Lower half of a drone's slide-on battery case, 200 a year. Datum: cross-tube axis; x across, tail toward +y, z up; mm.

- Cells: 1.34 kg, 78 wide, 48 high, y −65 to 97. They press forward with 4.4 kN in a nose drop.
- Lid: meets it at z 31, flush at x ±46; inside, it rises to z 74. A ledge round its inside, 3.5 wide and 2 thick, has its rear face at y −68. Its 4.2 spigots, 1 long, sit at (±32, −85) and (±30, 108). Lengths may differ by 0.65.
- Deck at z 16, in a 71 wide opening of a band whose top is z 18.5; behind y 100 the band falls 13 in 40.
- Hooks outside x ±43.4 start at y −47 and 57, 21.5 long, z 21.3 to 24.5 at their rear ends. The battery slides 12 forward under them.
- Bulkhead at y −93; tail limit y 125.
- Power socket: centre z 31, mouth y −84.5, flange 31 × 2 × 13 that starts 1.5 behind the mouth; it must float.
- Live board ahead of the cells, screws at x ±19, z 46.

Rain gets in from above.

The hook pockets and the bosses for the board would need slides in a mould, too dear for 200 a year, so the tray is printed in PA12 powder with 1.8 mm walls and painted.

Two runners, 2.4 wide, stand on the deck with 0.3 mm play each side, and hold the floor 0.5 above the band. Each hook enters a pocket long enough for the 12 mm slide; a 1.9 mm lip then lies under it with 0.4 to spare.

A 1 mm partition rises into the lid and keeps the cells off the live board, which screws to two bosses on it. Two 7 mm buttresses back it against the 4.4 kN, up to z 39; the estimated 15 MPa, a mean over them and the floor, is still to be tested. Above them a 2.5 mm glass-epoxy sheet, glued behind the partition before the cells go in, bears the load: 4.4 kN on the cells' 78 × 48 is 1.18 MPa, which over the 32 from the buttresses to the lid's ledge would bend a plain 2.2 mm print at about 185 MPa, where PA12 breaks near 48, and the cells would be driven into the live board. The sheet bends at about 145 MPa of 340. It has the partition's outline and notches, and is 87.8 wide down to the floor.

The sheet puts the cells at y −63.7 to 98.3, 1.3 behind the brief's place, which is asked of the pack's designer; the rear stop is drawn to suit, and the lid's sloping tail still clears them by 0.7. The lid's designer is asked for a ledge 4 thick instead of 2, grown forward, for it too would break.

The socket's flange sits in a groove 1 mm wider and 0.6 higher than itself, so it finds its plug. The front screw seats are round and place the lid; the rear ones are slots 1.2 longer, which covers the 0.65 difference. Four scuppers and two tail drains let rain out.

The part in FreeCAD (millimetres):

```python
"""Battery tray. The case's lower half, with pockets for the hooks of the trim, which is the band round the deck."""

import math

import FreeCAD as App
import Part
from FreeCAD import Vector

TUBE_Z = 214
HALF_W, BELLY, RIM, DECK, ROOF = 46, -21, 16, 18.5, 290 - TUBE_Z
SHOULDER_Z, ROOF_HALF, BILGE_R, SHOULDER_R, TAIL_R = 65, 37.5, 7, 4.5, 4
TAIL = ((97, BELLY), (124, 29), (97, ROOF))
CASE_WALL = 1.8
SEAM = 0.2
TRIM_LINE = ((-140, -11), (-92, RIM), (100, RIM), (140, 3))
TRIM_IN = 35.5
HOOKS_Y = (-47, 57)
HOOK_L = 21.5
HOOK_IN = 43.4
BATTERY_TRAVEL = 12
HOOK_UNDER, HOOK_PLAY, RUNNER_PLAY, RUNNER_W, SEAT_CHAMFER = DECK + 2.8, 0.4, 0.3, 2.4, 1.2
BATTERY_FRONT, BATTERY_SPLIT = ((-93, 44), (-80, 62)), 31
BOSS_D = 7
PLUG_W = 20.8
PLUG_H = 10
PLUG_Z = 31
PLUG_MOUTH = -84.5
SOCKET_FLANGE = (31, 2, 13)
CASE_SCREWS, CASE_SCREW_SEAT = ((32, -85), (30, 108)), 28
CASE_SPIGOT_D, CASE_SPIGOT_H, CASE_SPIGOT_PLAY, CASE_HOLE, CASE_HEAD_HOLE = 4.2, 1, 0.4, 2.5, 4.8
CASE_SLOT_RUN = 1.2  # the tray's rear seats are slots, for lid and tray differ in length by up to 0.65
CELLS_Y = (-63.7, 98.3)  # 1.3 behind the brief's place, to make room for the partition's sheet
CELLS_PLAY = 0.5
CELL_LEAD = (27, 65)
PARTITION_T = 1
STIFFENER_T = 2.5  # glass-epoxy sheet, glued behind the partition
PARTITION_PLAY = 0.3
CRADLE_W = 7
BUTTRESS_TOP = 39
PARTITION_Y, CRADLE_X, CRADLE_END = CELLS_Y[0] - CELLS_PLAY - STIFFENER_T - PARTITION_T, PLUG_W / 2 + 4.3, PLUG_MOUTH + SOCKET_FLANGE[1] + 4
MAIN_LEAD_D = 4.4
GUARD_BOSS = 5.5
GUARD_SCREW = (19, 46)
GUARD_Y = PARTITION_Y - GUARD_BOSS
TAP_PITCH = 2.5
TAP_Z = 60.5
SCUPPER_X, SCUPPERS_Y, SCUPPER_L, TAIL_DRAIN = 41.5, (-86, 5), 8, (26, 114)  # the tail's drains lie beside a USB port in the fuselage's tail


def outline(points, at):
    """A closed outline; a third number rounds that corner. at gives a point's place in space."""
    corners = []
    for before, p, after in zip(points[-1:] + points[:-1], points, points[1:] + points[:1]):
        corner = at(*p[:2])
        if len(p) > 2:
            a = (at(*before[:2]) - corner).normalize()
            b = (at(*after[:2]) - corner).normalize()
            half = a.getAngle(b) / 2
            reach = p[2] / math.tan(half)
            middle = corner + (a + b).normalize() * (p[2] / math.sin(half) - p[2])
            corners.append((corner + a * reach, middle, corner + b * reach))
        else:
            corners.append((corner,))
    edges = []
    for corner, after in zip(corners, corners[1:] + corners[:1]):
        if len(corner) > 1:
            edges.append(Part.Arc(*corner).toShape())
        edges.append(Part.LineSegment(corner[-1], after[0]).toShape())
    return Part.Face(Part.Wire(edges))


def mirrored(half):
    """The whole outline from its half on the + side of the first coordinate."""
    return [*half, *[(-p[0], *p[1:]) for p in reversed(half)]]


def both(x, *rest):
    return [(x, *rest), (-x, *rest)]


def across(profile, width, x=0):
    """Extrudes a y, z outline to a width about x."""
    return outline(profile, lambda y, z: Vector(x - width / 2, y, z)).extrude(Vector(width, 0, 0))


def along(profile, start, length):
    """Extrudes an x, z outline to the rear from start."""
    return outline(profile, lambda x, z: Vector(x, start, z)).extrude(Vector(0, length, 0))


def block(width, length, height, x, y, z):
    """A box centred on x and y, standing on z."""
    return Part.makeBox(width, length, height, Vector(x - width / 2, y - length / 2, z))


def seams(part, first, second):
    """The edges along which two sets of faces meet."""
    ours = [e for f in part.Faces if first(f) for e in f.Edges]
    return [e for f in part.Faces if second(f) for e in f.Edges if any(e.isSame(o) for o in ours)]


def inset(points, wall):
    """Moves an open run of points to its left by wall."""
    ways = [(Vector(*b[:2]) - Vector(*a[:2])).normalize() for a, b in zip(points, points[1:])]
    lefts = [Vector(-w.y, w.x, 0) for w in (ways[0], *ways, ways[-1])]
    moved = [Vector(*p[:2]) + (a + b) * (wall / (1 + a.dot(b))) for p, a, b in zip(points, lefts, lefts[1:])]
    return [(m.x, m.y, *[r - wall for r in p[2:]]) for m, p in zip(moved, points)]


def hull_section(wall):
    """The fuselage's section across, a wall's thickness in from the skin."""
    half = inset([(0, BELLY), (HALF_W, BELLY, BILGE_R), (HALF_W, SHOULDER_Z, SHOULDER_R), (ROOF_HALF, ROOF, SHOULDER_R), (0, ROOF)], wall)[1:-1]
    return mirrored(half)


def hull(wall):
    """The fuselage without its nose's curves, a wall's thickness in from the skin."""
    (y0, z0), (y1, z1), (y2, z2) = TAIL
    tail = inset([(2 * y0 - y1, 2 * z0 - z1), (y1, z1, 20), (2 * y2 - y1, 2 * z2 - z1)], wall)
    body = along(hull_section(wall), -140, 280)
    body = body.common(across([(-150, tail[0][1]), *tail, (-150, tail[-1][1])], 4 * HALF_W))
    return body.makeFillet(TAIL_R - wall, seams(body, lambda f: f.CenterOfMass.y > 90, lambda f: -100 < f.CenterOfMass.y < 90))


def seam_line(shift):
    """The stepped seam between nose and battery, from the deck up, moved to the rear by shift."""
    (y0, z0), (y1, z1) = BATTERY_FRONT
    return inset([(y0, -30), (y0, z0), (y1, z1), (y1, ROOF + 10)], -shift)


CASE_FLOOR = DECK + 0.5  # clear of the trim, for the runners carry the battery
CELLS_Z = CASE_FLOOR + CASE_WALL


def case_body(wall):
    """The battery's case as one solid, a wall's thickness in from its skin."""
    floor = inset([(-100, CASE_FLOOR), (TRIM_LINE[2][0] + 0.4, CASE_FLOOR, 14), (TRIM_LINE[3][0] + 0.4, TRIM_LINE[3][1] + CASE_FLOOR - RIM)], wall)
    body = hull(wall)
    body = body.cut(across([*seam_line(SEAM + wall), (-170, ROOF + 10), (-170, -30)], 4 * HALF_W))
    return body.cut(across([*floor, (150, -40), (-100, -40)], 4 * HALF_W))


def case_seats(d, top, depth):
    """The tray's screw seats, down from a height: round in front, where they place the lid, and slotted along the case at the rear"""
    front, rear = CASE_SCREWS
    r, run, z = d / 2, CASE_SLOT_RUN / 2, top - depth
    seats = [Part.makeCylinder(r, depth, Vector(x, y, z)) for x, y in both(*front)]
    for x, y in both(*rear):
        a, b = Vector(x + r, y + run, z), Vector(x - r, y + run, z)
        c, d = Vector(x - r, y - run, z), Vector(x + r, y - run, z)
        slot = Part.Wire([
            Part.Arc(a, Vector(x, y + run + r, z), b).toShape(),
            Part.LineSegment(b, c).toShape(),
            Part.Arc(c, Vector(x, y - run - r, z), d).toShape(),
            Part.LineSegment(d, a).toShape(),
        ])
        seats.append(Part.Face(slot).extrude(Vector(0, 0, depth)))
    return seats


def socket_window():
    """Lets the XT90 plug's shroud in, with a lead-in"""
    front = BATTERY_FRONT[0][0] + SEAM
    height = PLUG_H + 1.6
    window = block(PLUG_W + 1.6, 8, height, 0, front, PLUG_Z - height / 2)
    mouth = []
    for depth, room in ((0, 3.2), (0.8, 1.6)):
        corners = mirrored([((PLUG_W + room) / 2, PLUG_Z + way * (PLUG_H + room) / 2) for way in (-1, 1)])
        mouth.append(Part.makePolygon([Vector(x, front + depth, z) for x, z in corners + corners[:1]]))
    return [window, Part.makeLoft(mouth, True)]


def socket_cradle():
    """Two posts behind the front wall, in each half of the case"""
    front = BATTERY_FRONT[0][0] + 1
    return [block(CRADLE_W, CRADLE_END - front, 21, x, (front + CRADLE_END) / 2, BATTERY_SPLIT - 10.5) for x, in both(CRADLE_X)]


def socket_groove():
    """The posts' groove holds the socket's flange, and lets it float onto the plug"""
    width, thick, height = SOCKET_FLANGE
    return block(width + 1, thick + 0.2, height + 0.6, 0, PLUG_MOUTH + thick + 0.5, PLUG_Z - (height + 0.6) / 2)


def guard_screws():
    """On the back of the pack's management board."""
    return [Vector(x, GUARD_Y, z) for x, z in both(*GUARD_SCREW)]


def partition():
    """Stops the cells short of all that is live, and carries the board

    Dropped 1 m on its nose, the pack presses with 4.4 kN: a mean 15 MPa in the floor and the two buttresses, between which the socket's cups lie.
    Above the buttresses a plain 2.2 wall would bend at about 185 MPa, too much for PA12; the sheet glued behind this one bears it at about 145.
    """
    wall = along(hull_section(CASE_WALL + PARTITION_PLAY), PARTITION_Y, PARTITION_T)
    wall = wall.common(block(3 * HALF_W, 10, ROOF, 0, PARTITION_Y, BATTERY_SPLIT))
    wall = wall.fuse(block(2 * HALF_W - CASE_WALL, PARTITION_T, BATTERY_SPLIT - CELLS_Z, 0, PARTITION_Y + PARTITION_T / 2, CELLS_Z))
    clear = CRADLE_END + PARTITION_PLAY
    for x, in both(CRADLE_X):
        wall = wall.fuse(across([(CRADLE_END, CELLS_Z), (PARTITION_Y, CELLS_Z), (PARTITION_Y, BUTTRESS_TOP), (clear + 1, BUTTRESS_TOP), (clear, BUTTRESS_TOP - 1),
                                 (clear, BATTERY_SPLIT), (CRADLE_END, BATTERY_SPLIT)], CRADLE_W, x))
    # the cells' leads and taps drop into these notches
    lead, taps = MAIN_LEAD_D + 1, 7 * TAP_PITCH + 1
    notches = [(x, lead, CELL_LEAD[1] - MAIN_LEAD_D / 2 - 1, 2) for x, in both(CELL_LEAD[0])]
    notches.append((0, taps, TAP_Z - 1, 1))
    for x, width, low, r in notches:
        notch = [(x - width / 2, ROOF), (x - width / 2, low, r), (x + width / 2, low, r), (x + width / 2, ROOF)]
        wall = wall.cut(along(notch, PARTITION_Y, PARTITION_T))
    for place in guard_screws():
        wall = wall.fuse(Part.makeCylinder(3, GUARD_BOSS, place, Vector(0, 1, 0)))
        wall = wall.cut(Part.makeCylinder(1.7 / 2, GUARD_BOSS, place, Vector(0, 1, 0)))
    return wall


room = case_body(CASE_WALL).cut([
    *[block(6, 39, 10, x, y + 5, DECK - 1.8) for y in HOOKS_Y for x, in both(HOOK_IN + 1)],
    *case_seats(BOSS_D + 0.6, BATTERY_SPLIT, 30),
    block(50, CASE_WALL, 20, 0, CELLS_Y[1] + CELLS_PLAY + CASE_WALL / 2, BATTERY_SPLIT - 20),
    *socket_cradle(),
])

tray = case_body(0).cut(room)
tray = tray.cut(block(200, 400, 80, 0, 0, BATTERY_SPLIT))
tray = tray.fuse(partition())

cuts = []
for y in HOOKS_Y:
    pocket = [(y - BATTERY_TRAVEL, DECK - 1), (y - BATTERY_TRAVEL, DECK + 1.8), (y - BATTERY_TRAVEL + 7.5, DECK + 6.4), (y + HOOK_L + 0.7, DECK + 6.4),
              (y + HOOK_L + 0.7, HOOK_UNDER - HOOK_PLAY), (y + 12.4, HOOK_UNDER - HOOK_PLAY), (y + 11, DECK + 0.8), (y + 11, DECK - 1)]
    for x, in both(HOOK_IN - HOOK_PLAY + 2):
        cuts.append(across(pocket, 4, x))
    for s in (1, -1):
        wall = HOOK_IN - HOOK_PLAY
        lead_in = [(s * (wall - SEAT_CHAMFER), CASE_FLOOR), (s * wall, CASE_FLOOR + SEAT_CHAMFER), (s * wall, CASE_FLOOR)]
        cuts.append(along(lead_in, y - BATTERY_TRAVEL, BATTERY_TRAVEL + 11))
for s in (1, -1):  # runners: they stand on the deck, guided by the trim
    edge = TRIM_IN - RUNNER_PLAY
    runner = [(edge, CASE_FLOOR), (edge, RIM + 1), (edge - 1, RIM), (edge - RUNNER_W, RIM), (edge - RUNNER_W, CASE_FLOOR)]
    tray = tray.fuse(along([(s * x, z) for x, z in runner], 10 - 75, 150))
for y in SCUPPERS_Y:  # rain that comes in by the windows runs out over the trim
    for x, in both(SCUPPER_X):
        cuts.append(block(4, SCUPPER_L, CASE_WALL, x, y, CASE_FLOOR))
    for x, in both(HALF_W - 2):
        cuts.append(block(4, SCUPPER_L, 0.8, x, y, CASE_FLOOR))
for x, y in both(*TAIL_DRAIN):
    cuts.append(block(SCUPPER_L, 3, 10, x, y, CASE_FLOOR - 10))
cuts += socket_window()
cuts.append(socket_groove())
cuts += case_seats(CASE_SPIGOT_D + CASE_SPIGOT_PLAY, BATTERY_SPLIT, CASE_SPIGOT_H + SEAM)
cuts += case_seats(CASE_HOLE, BATTERY_SPLIT, 10)
cuts += case_seats(CASE_HEAD_HOLE, CASE_SCREW_SEAT, 20)
for tool in cuts:
    tray = tray.cut(tool)

result = tray.removeSplitter()
Part.show(result)
```
